- Houses the drive of a two-jaw gripper for sample cups: one pinion between two racks. 300 a year.
- Datum: the gripper's axis and the body's top face, z down, jaws moving along x; mm.
- Above: a housing of 66 × 56 with M3 threads at x ±28, y ±23. Long screws come up through everything below.
- Gearmotor: bears on the top face, with M3 ears at y ±12; its Ø16 gearhead reaches z 16.
- Pinion: Ø16, z 18.5 to 25.5, fitted from below.
- Racks: 8 high, on a cover plate at z 26; each lies between 6.4 and 17 off the axis, one on either side, and travels between x −13 and 33, or the reverse.
- A cable sleeve of Ø4.5 passes down at x 0, y 21.5.
- Forces: up to 35 N along each rack, and 13 N pushing it away from the pinion.
- It rides on a moving axis, so keep it light.

The body has to hold motor and racks true to each other, because the tooth play depends on it. One block does that best. I mill it from 6061, which is light, on two sides, 66 × 56 × 26 mm, flush with the housing above.

From the top comes a 16.1 mm bore for the gearhead, right through, with a small lead-in. It centres the motor, and two M3 threads 10 mm deep hold the ears. From below, two grooves run across the full width, 10.7 mm wide and 8.1 mm deep. They leave the racks 0.05 mm at each side and 0.1 mm in height, and their outer walls take the 13 N that pushes the racks apart. A 20 mm square pocket joins them at the middle, so the pinion can be put in from below, before the racks.

Four 3.4 mm holes near the corners pass the long screws outside the grooves. The cable's hole lies behind one groove, clear of the moving rack.

The part in CadQuery (millimetres):

```python
"""Gripper body. Here z points up, and the origin lies on the gripper's axis, 100 above the body's top face."""

import cadquery as cq

CLEAR = {2.5: 2.9, 3: 3.4, 4: 4.5, 5: 5.5, 6: 6.6, 8: 9}  # ISO 273 clearance holes

BODY_HALF, BODY_DEEP, BODY_TOP, BODY_BOTTOM = 33, 28, -100, -126
BODY_SCREWS = [(x, y) for x in (-28, 28) for y in (-23, 23)]
GRIP_MODULE = 0.8
GRIP_TEETH = 18
RACK_HIGH = 8
RACK_BACK = 17
RACK_PITCH = GRIP_MODULE * GRIP_TEETH / 2
EARS = [(0, -12), (0, 12)]
PROBE_LEAD = (0, 21.5)

rack_front = RACK_PITCH - GRIP_MODULE - 0.05
rack_back = RACK_BACK + 0.05
rack_middle = (rack_front + rack_back) / 2

body = (
    cq.Workplane("XY", origin=(0, 0, BODY_BOTTOM))
    .rect(2 * BODY_HALF, 2 * BODY_DEEP)
    .extrude(BODY_TOP - BODY_BOTTOM)
    .edges("|Z")
    .fillet(1.5)
    # rack channels and the pinion's pocket, open at the bottom
    .pushPoints([(0, -rack_middle), (0, rack_middle)])
    .rect(2 * BODY_HALF, rack_back - rack_front)
    .cutBlind(RACK_HIGH + 0.1)
    .pushPoints([(0, 0)])
    .rect(20, 20)
    .cutBlind(RACK_HIGH + 0.1)
    # holes from the top face
    .copyWorkplane(cq.Workplane("XY", origin=(0, 0, BODY_TOP)))
    .pushPoints([(0, 0)])
    .cskHole(16.1, 16.9, 90)
    .pushPoints(EARS)
    .hole(3, 10)
    .pushPoints(BODY_SCREWS)
    .hole(CLEAR[3])
    .pushPoints([PROBE_LEAD])
    .hole(4.5)
)

result = body
```
